In a drone's camera gimbal this link joins the yaw drive to the roll drive behind the camera ball. Both drives are 34 mm in diameter, with four M2 threads on a 30 mm circle in their backs. The yaw drive stands upright, and its back is the datum. The roll drive lies level and points forward; its axis is 68.5 mm below the datum, and its back is 87.5 mm behind the yaw axis. The ball, 61 mm in radius, is centred on the roll axis, 11 mm ahead of the yaw axis, and must turn freely. A cable of two 1.1 mm power cores and six thinner signal wires runs from the yaw drive's back, 12 mm behind its axis, into the roll drive's side, out of the rain. Ball and yoke weigh 0.64 kg and balance close to the yaw axis. Plan for 150 a year.

Two cups at right angles with a curved strut between them would waste most of a milled block. I cast the link in A356 by the lost-wax process. The die parts in the middle plane, with a slide for each cup.

The yaw cup is 38 mm outside and 34.6 mm inside, with a 3.5 mm floor. The roll cup has a 4 mm floor and widens to 42 mm inside, so the cable has room beside the drive.

The strut is 16 x 6 mm and curves round the ball, at least 4 mm from its surface. At its lower end 6.3 N x 65 mm gives only 5 MPa in the full section. Just 40 mm² of its end face meets the roll cup's wall, though, and there the same load gives about 20 MPa. That is still far below the yield point of A356, so the section serves stiffness more than strength. A groove 3 mm wide and 2.5 mm deep under it hides the cable, which leaves the yaw cup through a 6 mm hole. With the power cores side by side, 1.4 mm of its depth is left for the signal wires.

Eight countersunk holes for M2 screws are drilled in a jig after casting, since they set the drives' places. Paint protects the rest.

CAD program (build123d, mm):

```python
"""Yaw arm. The yaw axis is z, the datum (the yaw drive's back) lies at z = 255, and forward is -y."""

import functools
import math
from build123d import *

BALL_Z = 186.5
HOUSING_D = 34
HOUSING_BOLTS = 30
YAW_BACK = 255
ROLL_BACK = 87.5
CUP_BORE, YAW_DRUM_D, YAW_DRUM_Z = 34.6, 38, (251.5, 278.5)
ROLL_DRUM_D, ROLL_DRUM_END_D, ROLL_DRUM_Y, ROLL_DRUM_BORE = 46, 38.5, (62.5, 79, 91.5), 42
STRUT_W, STRUT_T, STRUT_LINE, STRUT_GROOVE = 16, 6, [(10, 251.4), (40, 235), (65, 209)], 3
CLEAR = {2: 2.4, 2.5: 2.9, 3: 3.4, 4: 4.5}  # clearance holes
SUNK = {2: 4.5, 2.5: 5.6, 3: 6.7}  # heads of ISO 10642
BOTTOM = (Align.CENTER, Align.CENTER, Align.MIN)
TOP = (Align.CENTER, Align.CENTER, Align.MAX)
DOWN = Vector(0, 0, -1)


def polar(r, angle):
    return r * math.cos(math.radians(angle)), r * math.sin(math.radians(angle))


def circle_of(d, count=4, start=45):
    return [polar(d / 2, start + k * 360 / count) for k in range(count)]


def facing(point, way, x=None):
    """A place whose z points that way."""
    return Location(Plane(Vector(*point), x_dir=x, z_dir=Vector(*way)))


def outline(points, plane=Plane.XY):
    """A closed sketch through points; a third number rounds that corner."""
    with BuildSketch(plane) as sketch:
        Polygon(*[p[:2] for p in points], align=None)
        for p in points:
            if len(p) > 2:
                fillet(sketch.vertices().sort_by_distance(p[:2])[0], p[2])
    return sketch.sketch


def profile(outside, inside=None):
    """The half section of a round piece, from diameters and lengths."""
    inside = inside or [(0, outside[0][1]), (0, outside[-1][1])]
    return outline([(d / 2, z) for d, z in [*outside, *inside[::-1]]], Plane.XZ)


def bore(places, d, depth, sunk=0):
    """Holes that run down from each place, countersunk if need be."""
    with Locations(*places):
        Cylinder(d / 2, depth, align=TOP, mode=Mode.SUBTRACT)
        if sunk:
            Cone(d / 2, sunk / 2, (sunk - d) / 2, align=TOP, mode=Mode.SUBTRACT)


HOUSING_SCREWS = circle_of(HOUSING_BOLTS)
YAW_DRIVE = Pos(0, 0, YAW_BACK)
ROLL_DRIVE = facing((0, ROLL_BACK, BALL_Z), (0, -1, 0), (1, 0, 0))
YAW_FLOOR, ROLL_FLOOR = YAW_BACK - YAW_DRUM_Z[0], ROLL_DRUM_Y[2] - ROLL_BACK
ROLL_MOUTH, ROLL_KNEE = ROLL_BACK - ROLL_DRUM_Y[0], ROLL_BACK - ROLL_DRUM_Y[1]
YAW_ARM_SCREWS = [drive * facing((x, y, -floor), DOWN) for drive, floor in ((YAW_DRIVE, YAW_FLOOR), (ROLL_DRIVE, ROLL_FLOOR)) for x, y in HOUSING_SCREWS]
YAW_LEAD_HOLE = (Pos(0, 12, YAW_BACK), 6, 9)


def strut_side(lower, upper):
    """The side view of the yaw arm's strut, between two distances from its middle line."""
    with BuildSketch(Plane.YZ) as side:
        with BuildLine():
            middle = ThreePointArc(*STRUT_LINE, mode=Mode.PRIVATE)
            rims = [[middle @ t + (middle @ t - middle.arc_center).normalized() * d for t in (0, 0.5, 1)] for d in (lower, upper)]
            for rim in rims:
                ThreePointArc(*rim)
            Line(rims[0][0], rims[1][0])
            Line(rims[0][2], rims[1][2])
        make_face()
    return side.sketch


@functools.cache
def yaw_arm_bodies():
    """The casting's outside, and the rooms of its yaw drum and of its roll drum."""
    with BuildPart() as outside:
        extrude(strut_side(-STRUT_T / 2, STRUT_T / 2), STRUT_W / 2, both=True)
        bore([place * Pos(0, 0, STRUT_T * 2) for place in YAW_ARM_SCREWS[:len(HOUSING_SCREWS)]], SUNK[2] + 2.5, STRUT_T * 3)  # room for the countersink
        revolve(profile([(YAW_DRUM_D - 1, YAW_DRUM_Z[0]), (YAW_DRUM_D, YAW_DRUM_Z[0] + 0.5), (YAW_DRUM_D, YAW_DRUM_Z[1])]), Axis.Z)
        revolve(ROLL_DRIVE * profile([(ROLL_DRUM_END_D, -ROLL_FLOOR), (ROLL_DRUM_D, ROLL_KNEE), (ROLL_DRUM_D, ROLL_MOUTH)]), Axis(ROLL_DRIVE.position, (0, 1, 0)))
    with BuildPart() as yaw_room:
        with Locations(YAW_DRIVE):
            Cylinder(CUP_BORE / 2, 2 * HOUSING_D, align=BOTTOM)
    with BuildPart() as roll_room:
        revolve(ROLL_DRIVE * profile([(CUP_BORE, 0), (CUP_BORE, 1.5), (ROLL_DRUM_BORE, ROLL_KNEE), (ROLL_DRUM_BORE, 4 * HOUSING_D)]), Axis(ROLL_DRIVE.position, (0, 1, 0)))
        with BuildSketch(Plane.YZ):  # the lead's groove under the strut
            with BuildLine():
                floor = ThreePointArc(*[(y, z - 0.5) for y, z in STRUT_LINE])
                far = ROLL_BACK - 4 * HOUSING_D
                Polyline(floor @ 1, (STRUT_LINE[2][0] + 3, BALL_Z + CUP_BORE / 2), (far, BALL_Z + CUP_BORE / 2), (far, STRUT_LINE[0][1] - 0.5), floor @ 0)
            make_face()
        extrude(amount=STRUT_GROOVE / 2, both=True)
    return outside.part, yaw_room.part, roll_room.part


outside, yaw_room, roll_room = yaw_arm_bodies()
with BuildPart() as arm:
    add(outside)
    add([yaw_room, roll_room], mode=Mode.SUBTRACT)
    bore(YAW_ARM_SCREWS, CLEAR[2], ROLL_FLOOR, SUNK[2])
    bore([YAW_LEAD_HOLE[0]], *YAW_LEAD_HOLE[1:])

result = arm.part
```
